- Pivot of an arm that tips plastic tubes by 35° so that chips slide out into a taping machine. It turns with the arm, about 110 times an hour.
- Datum: the pivot axis, at the middle of the arm's head.
- Head: 24 mm wide, reamed 8.02 right through. An M5 set screw in it meets the shaft at mid-width, square to the axis.
- Bearings: two, bore 8, each lying 13 to 18 mm from the middle. Their inner rings must sit tight. Loose 1 mm spacers fill the gaps to the head.
- Room: the bearing blocks are bored through and end 25 mm from the middle.
- Load: up to 100 N from an air cylinder, square to the axis; the arm's weight is small beside it.
- Dry indoor air. 60 a year.

The shaft must grip two bearings, slide through the head and turn with it. I turn it from 303 stainless, which needs no coating that would change the fits.

One diameter, 8.005 mm, serves both neighbours. It is 0.005 tight in the bearings and 0.015 loose in the head, so it can be pushed through from either side. At 38 mm long it passes each bearing by 1 mm, which keeps the 0.5 mm end chamfers outside the rings.

A flat 0.5 mm deep and 8 mm long lies at the middle. The set screw bears on it, and the mark it leaves stays below the full diameter, so the shaft still comes out through the reamed hole.

Taking all 100 N at mid-span, 50 N x 15.5 mm = 775 N mm. The section behind the flat has about 47 mm³, which gives 17 MPa, far below what 303 bears.

The part in OpenSCAD (millimetres):

```openscad
// Tilt shaft.

$fn = 96;

JOURNAL_GRIP = 0.005;
JOURNAL_688 = 8 + JOURNAL_GRIP;  // shaft diameter: the bearing's bore of 8 plus the grip

HEAD_Y = 12;

length = 2 * HEAD_Y + 14;
edge = 0.5;
flat_x = 3.5;
flat_length = 8;

// A shaft along z, centred, with both rims chamfered.
module shaft(d, length, edge) {
    r = d / 2;
    rotate_extrude()
        polygon([
            [0, -length / 2],
            [r - edge, -length / 2],
            [r, -length / 2 + edge],
            [r, length / 2 - edge],
            [r - edge, length / 2],
            [0, length / 2]
        ]);
}

difference() {
    shaft(JOURNAL_688, length, edge);
    translate([flat_x, -4, -flat_length / 2])
        cube([1.5, 8, flat_length]);
}
```
